Distances across the roller are from the collar of its axle.

- Guides a lift's carriage and moving mast in straight aluminium tracks, 50 mm between the running faces. An extruded track can be somewhat under size.
- Turns on a plated steel axle 15.8 mm in diameter, between the 24 mm collar and a 28 mm button that is 26.5 mm away.
- On the carriage, two lips narrow the track to 42 mm. They lie between 1.5 and 5.5 mm from the collar, and the part that rolls has to run behind them. That is with the carriage central; it can shift 1 mm to either side.
- Load: up to 1.1 kN across the axle, at walking pace or less, about twenty lifts a day.
- Dusty surroundings, and nobody will grease it.
- Six in each lift, 6,000 a year.

Slow turning, dust and no grease suit a plain plastic bearing. The roller is solid acetal and runs dry on its axle. Over a bore of 16 mm and the full 26 mm width, the pressure is 1,100 / (16 × 26) = 2.6 MPa.

The tread is 48.8 mm in diameter. That leaves 1.2 mm of play, so a tight track can't jam it, and it can be turned from 50 mm rod.

A full-width tread would foul the lips. The tread is therefore 19 mm wide, and a 26 mm hub stands out 7 mm from it on the collar's side. The hub passes through the 42 mm mouth and keeps the whole 26 mm as bearing length. The tread starts about 1.7 mm behind the lips. With the carriage shifted 1 mm away from the track and the roller against its collar, 7 − (5.5 + 1) = 0.5 mm is left, so the tread can't be made wider. Overall width leaves 0.5 mm between collar and button.

The tread's edges have 1 mm chamfers, which keep them out of the track's rounded corners.

The model, in CadQuery:

```python
"""Guide roller. On the carriage, where its hub passes between the lips, and at the foot of the inner rails."""

import cadquery as cq

TRACK = 50
ROLLER_W = 26
ROLLER_TREAD = 19
ROLLER_HUB = 26
ROLLER_BORE = 16
ROLLER_EDGE = 1
ROLLER_PLAY = 1.2  # more than an extruded track may be under size
track = TRACK
tread_w = ROLLER_TREAD

hub = cq.Workplane("XY").circle(ROLLER_HUB / 2).extrude(ROLLER_W)

wheel = (
    cq.Workplane("XY")
    .workplane(offset=ROLLER_W - tread_w)
    .circle((track - ROLLER_PLAY) / 2)
    .extrude(tread_w)
    .edges("%CIRCLE")
    .chamfer(ROLLER_EDGE)
    .union(hub)
    .faces(">Z")
    .workplane(origin=(0, 0, ROLLER_W))
    .hole(ROLLER_BORE)
)

result = wheel
```
